The video unit in a quadcopter has an antenna at the tail, on an SMA bulkhead socket. This part holds the socket between two metal posts. Sizes count from the floor, midway between the posts, on the line through their bolts.

- The posts' inner faces are 18 mm apart. Each post has a window with corners (rearward, up) at (-1.6, 4), (4.4, 4), (7.3, 18.8), (3, 16.2) and (-1.6, 16.2).
- M3 bolt tips, on the line and 12 mm either side of the middle, end at heights 4 and 16.
- The deck's underside is at 20.
- Socket: 1/4-36 thread, flange 8 mm across flats. It mustn't turn when its nut is tightened from behind.
- The plug and lead come from the video unit, which ends at -5.
- One post is fitted after this part, from the side. No extra screws.
- Knocks on the antenna, rain.
- 1,500 a year.

With no screws allowed, the posts themselves must hold the part. A tongue on each side goes 2.5 mm into the post's window and is trapped when the second post is fitted. The tongues are notched to stay 0.6 mm clear of the bolt tips.

Between the tongues it is a yoke: two cheeks, 1.5 mm thick, open toward the video unit, so plug and lead have room to turn. The cheeks meet in a rear wall with a 6.5 mm bore through a 2 mm web. In front of the web, a hexagon 8.1 mm across flats and 2 mm deep keys the socket's flange, and the nut lies free on the rear face for a spanner.

PA6 is tough enough for knocks on the antenna. All openings face along the bore, so a mould of two halves without slides makes the part, with 1° of draft on the sides. That keeps the tooling small for 1,500 a year.

CAD program (CadQuery, mm):

```python
"""Antenna mount, drawn on its side: x points rearward from the bolts' line, y up from the floor, and z across from midway between the posts."""

import math
import cadquery as cq

STACK_H = 20
TAIL_BOLT = (67, 12)
POST_W = 6
POST_FRONT = -3.3
MOUNT_PLAY, MOUNT_DRAFT, MOUNT_CHEEK, MOUNT_TONGUE, MOUNT_LEAD_IN = 0.05, 1, 1.5, 2.5, 0.5
MOUNT_HALF = TAIL_BOLT[1] - POST_W / 2 - MOUNT_PLAY
MOUNT_PARTING, MOUNT_SHOULDER, MOUNT_FACE_HALF = -0.7, 7, 6.3
MOUNT_NOTCH, MOUNT_NOTCH_H = 2, 4.6  # each tongue is notched this far round the bolts' axis, and this far from floor and deck, to clear their tips
MOUNT_BORE, MOUNT_BORE_H, MOUNT_WEB, MOUNT_HEX, MOUNT_HEX_DEPTH = 6.5, 6, (10.5, 12.5), 8.1, 2
MOUNT_SIDE = [(MOUNT_PARTING, 0.2, 0), (MOUNT_WEB[1], 0.5, 0.8), (MOUNT_WEB[1], 10.6, 0.8), (5, 16.05, 3), (MOUNT_PARTING, 16.15, 0)]
MOUNT_KEY = [(-1.55, 4.9, 0), (MOUNT_PARTING, 4.05, 0), (4.38, 4.15, 1.2), (4.88, 6.7, 0.6), (0.2, 6.8, 0.6), (0.2, 13.4, 0.6), (6.2, 13.5, 0.6), (6.68, 15.95, 0.8),
             (MOUNT_PARTING, 16.1, 0), (-1.55, 15.25, 0)]


def outline(corners):
    """A face through the corners, each rounded to its radius."""
    points = [(x, y) for x, y, _ in corners]
    sketch = cq.Sketch().polygon(points + points[:1])
    for x, y, radius in corners:
        if radius:
            sketch = sketch.reset().vertices(cq.NearestToPointSelector((x, y, 0))).fillet(radius)
    return sketch.reset()


def flipped(corners):
    """The same corners on the other side of the centre line, in reverse."""
    return [(x, -y) for x, y in reversed(corners)]


def drafted(half, u):
    """A corner of the mount's plan: half wide at the mould's parting, and drawn in behind it."""
    return u, half - (u - MOUNT_PARTING) * math.tan(math.radians(MOUNT_DRAFT))


def mount_plan(half):
    """A prism through the height of the mount, from half of its plan."""
    return cq.Workplane("XZ").polyline(half + flipped(half)).close().extrude(-STACK_H)


def mount_body():
    """The mount before it is hollowed."""
    reach = MOUNT_HALF + MOUNT_TONGUE
    tongues = (
        cq.Workplane("XY", origin=(0, 0, -reach))
        .placeSketch(outline(MOUNT_KEY))
        .extrude(2 * reach)
        .faces("|Z")
        .edges()
        .chamfer(MOUNT_LEAD_IN)
        .intersect(mount_plan([drafted(reach, POST_FRONT), drafted(reach, MOUNT_WEB[1])]))
    )
    return (
        cq.Workplane("XY", origin=(0, 0, -reach))
        .placeSketch(outline(MOUNT_SIDE))
        .extrude(2 * reach)
        .intersect(mount_plan([drafted(MOUNT_HALF, POST_FRONT), drafted(MOUNT_HALF, MOUNT_SHOULDER), (MOUNT_WEB[1], MOUNT_FACE_HALF)]))
        .union(tongues)
    )


def mount_room():
    """The way for plugs and lead between the cheeks, the seat of the socket, and the notches for the posts' bolts."""
    half, back = MOUNT_HALF - MOUNT_CHEEK, MOUNT_WEB[0] - MOUNT_HEX_DEPTH
    seat = (back, MOUNT_BORE_H, 0)
    way = mount_plan([drafted(half, POST_FRONT), drafted(half, back)]).edges("|Y and >X").fillet(2)
    socket = cq.Workplane("YZ", origin=seat).polygon(6, MOUNT_HEX, circumscribed=True).extrude(MOUNT_HEX_DEPTH)
    bore = cq.Workplane("YZ", origin=seat).circle(MOUNT_BORE / 2).extrude(MOUNT_WEB[1] - back)
    notches = (
        cq.Workplane("XY")
        .pushPoints([(0, height, side * TAIL_BOLT[1]) for height in (0, STACK_H) for side in (-1, 1)])
        .box(2 * MOUNT_NOTCH, 2 * MOUNT_NOTCH_H, 2 * MOUNT_NOTCH)
    )
    return way.union(socket).union(bore).union(notches)


result = mount_body().cut(mount_room())
```
